Each control surface on a drone's tail swings 25° either way about a line of bores that is open at one end only. Whatever runs in them may be bonded to the fixed panel. From the blind end, the panel has bores for the first 9 mm, in a 4 mm lug at 178 mm, and from 369 mm to the open end at 398 mm, which another piece later closes. The moving surface lies between, from 11 to 367 mm. All bores are 2.3 mm in printed nylon. Air load on the surface is about 6 N at 100 km/h. The hinge must stay free in rain and salt air. With two on each aircraft, the year's need is 60.

One straight pin through every bore keeps the three supports in line, which separate short pins would not. The load is tiny: 6 N over the 3.1 mm² of a 2 mm wire is 2 MPa of shear. Stiffness while it is pushed through nearly 400 mm of nylon matters more, and so does corrosion, which would seize the hinge. Stainless steel 304 answers both, if salt is rinsed off.

The diameter is 2 mm. In the 2.3 mm bores that leaves room for the surface to turn freely, and for glue in the panel's seat at the open end. Only the wire's last 20 mm are glued, just before they go in: glue at the lug or the blind end would creep into the moving surface's bores and lock it.

The length is 396 mm against a bore of 398 mm. The wire thus fills both end seats and still lies below the open end, so the closing piece can sit flat.

It is bought as straight wire and cut to length. There is no head or groove, since glue and the closed end keep it in place.

CAD program (FreeCAD, mm):

```python
"""Ruddervator hinge wire."""

import FreeCAD as App
import Part
from FreeCAD import Vector

HINGE_D = 2

d = HINGE_D
length = 396

result = Part.makeCylinder(d / 2, length, Vector(0, 0, 0), Vector(0, 0, 1))
Part.show(result)
```
